In a valve actuator, a steel worm turns this wheel through 90°, plus 2° of overrun at each end. The wheel turns a Ø22 shaft through a 6 mm key. Take the wheel's axis and the worm's height as datum. The worm's axis passes at 36 mm. It is right-handed, with one start, flanks that lean 20° in its axial section, a 6.305 mm lead, a pitch radius of 11.9 and a tip radius of 13.9, and 24 pitches would make a full turn. The wheel rests on a shaft shoulder at −16. A 9 mm steel stop plate lies on its upper face at 11.3 and must turn with it; the plate has two Ø6 pin holes at 16 mm radius, 40° either side of the keyway. At mid-stroke the worm lies 90° from the keyway. Torque is 50 N·m, about 100 if the valve jams, and 82 on the stop plate when the worm is forced by hand. Teeth are greased. Yearly need: 3,000.

Slow, heavily loaded sliding on hardened steel calls for bronze, and 100 N·m at a pitch radius of 24.1 mm puts 4.2 kN on the teeth. That favours strong CuAl10. The blank is turned from bar: Ø54 over a 16 mm face, with Ø42 hubs that reach the shoulder below and the stop plate above.

The rim is hollowed to follow the worm, and each gap has the shape that the worm's thread sweeps. The flanks therefore touch along lines; a straight-cut gap would touch at a point.

Only eleven gaps are milled, 15° apart. They reach 75° either side of the middle, while the wheel turns 47° each way, so 28° of toothing remains beyond the worm's centre at each end. This saves more than half the tooth cutting.

Two holes in the upper face, 10 mm deep, take the pressed-in pins that turn the stop plate.

The model, in CadQuery:

```python
"""Worm wheel. Throated: each gap is the envelope of the worm's thread, so that the flanks touch along lines."""

import math
import cadquery as cq

DRIVE_DOWEL_D = 6
DOWEL_FIT = 0.02


def polar(radius, angle):
    return radius * math.cos(math.radians(angle)), radius * math.sin(math.radians(angle))


WORM_X = 36
WORM_MODULE, WHEEL_Z, LEAD_ANGLE, WORM_BACKLASH = 2, 24, 4.81, 0.3
LEAD = math.pi * WORM_MODULE / math.cos(math.radians(LEAD_ANGLE))
WHEEL_R = WHEEL_Z * LEAD / math.tau
WORM_R = WORM_X - WHEEL_R
WORM_TIP = WORM_R + WORM_MODULE
WHEEL_KEY_W, WHEEL_KEY_PROUD = 6, 2.8  # DIN 6885: width, depth of the keyway in the hub
WHEEL_D, WHEEL_W, WHEEL_HUB_D, WHEEL_FOOT, WHEEL_TOP, WHEEL_BORE = 54, 16, 42, -16, 11.3, 22
WHEEL_GAPS = [90 + 360 * k / WHEEL_Z for k in range(-5, 6)]
WHEEL_DOWELS = [polar(16, angle) for angle in (-40, 40)]  # they drive the stop
WHEEL_DOWEL_DEPTH = 10


def shaft_profile(start, *steps):
    """The outline of steps (diameter, end); each outer corner has a 0.5 chamfer."""
    radii, points = [0, *[d / 2 for d, _ in steps], 0], []
    for k, (d, end) in enumerate(steps):
        r = d / 2
        points += [(r - 0.5, start), (r, start + 0.5)] if r > radii[k] + 0.5 else [(r, start)]
        points += [(r, end - 0.5), (r - 0.5, end)] if r > radii[k + 2] + 0.5 else [(r, end)]
        start = end
    return points


def shaft(profile):
    points = [(0, profile[0][1]), *profile, (0, profile[-1][1])]
    return cq.Workplane("XZ").polyline(points).close().revolve(360, (0, 0, 0), (0, 1, 0))


def keyed_bore(key_w, key_proud, d):
    return (
        cq.Workplane("XY")
        .circle(d / 2)
        .extrude(50, both=True)
        .union(cq.Workplane("XY").box(d / 2 + key_proud, key_w, 100, centered=(False, True, True)))
    )


def worm_gap(radius):
    """Half the width of the worm's groove."""
    return LEAD / 4 + (radius - WORM_R) * math.tan(math.radians(20))


THROAT_R = WORM_R - WORM_MODULE
WHEEL_PROFILE = shaft_profile(WHEEL_FOOT, (WHEEL_HUB_D, -WHEEL_W / 2), (WHEEL_D, WHEEL_W / 2), (WHEEL_HUB_D, WHEEL_TOP))


def wheel_flank(height, reach, side):
    """The wheel's point that the worm touches at that height, so far from the worm's axis: there the flank's normal meets the pitch point."""
    r = math.hypot(reach, height)
    along = LEAD * math.atan2(height, reach) / math.tau + side * (LEAD / 2 - worm_gap(r) + WORM_BACKLASH / 2)
    slope = -LEAD * height / math.tau / r**2 - side * math.tan(math.radians(20)) * reach / r
    x, y = WORM_X - reach, (WORM_R - reach) / slope
    return polar(math.hypot(x, y), math.degrees(math.atan2(y, x) - (y - along) / WHEEL_R))


def wheel_gap(height):
    """Flank, root and flank of the tooth gap on +x, at that height, closed by an arc across its mouth."""
    root, foot, tip = [math.sqrt(r**2 - height**2) for r in (WORM_TIP + 0.25 * WORM_MODULE, WORM_TIP, THROAT_R - 0.2 + 0.04 * height**2)]
    left, right = [[wheel_flank(height, foot + (tip - foot) * k, side) for k in (0, 0.57, 1)] for side in (-1, 1)]
    middle = (cq.Vector(*left[0]) + cq.Vector(*right[0])).normalized() * (WORM_X - root)
    return (
        cq.Workplane("XY", origin=(0, 0, height))
        .moveTo(*left[2])
        .threePointArc(left[1], left[0])
        .threePointArc((middle.x, middle.y), right[0])
        .threePointArc(right[1], right[2])
        .radiusArc(left[2], WHEEL_R)
        .close()
        .val()
    )


gap = cq.Workplane(obj=cq.Solid.makeLoft([wheel_gap((WHEEL_W + 1) * k / 6) for k in range(-3, 4)]))
throat = cq.Workplane("XZ").moveTo(WORM_X, 0).circle(THROAT_R).revolve(360, (0, 0, 0), (0, 1, 0))

wheel = shaft(WHEEL_PROFILE).cut(throat)
for angle in WHEEL_GAPS:
    wheel = wheel.cut(gap.rotate((0, 0, 0), (0, 0, 1), angle))
wheel = wheel.cut(keyed_bore(WHEEL_KEY_W, WHEEL_KEY_PROUD, WHEEL_BORE))

dowels = (
    cq.Workplane("XY", origin=(0, 0, WHEEL_TOP))
    .pushPoints(WHEEL_DOWELS)
    .circle((DRIVE_DOWEL_D - DOWEL_FIT) / 2)
    .extrude(-WHEEL_DOWEL_DEPTH)
)

result = wheel.cut(dowels)
```
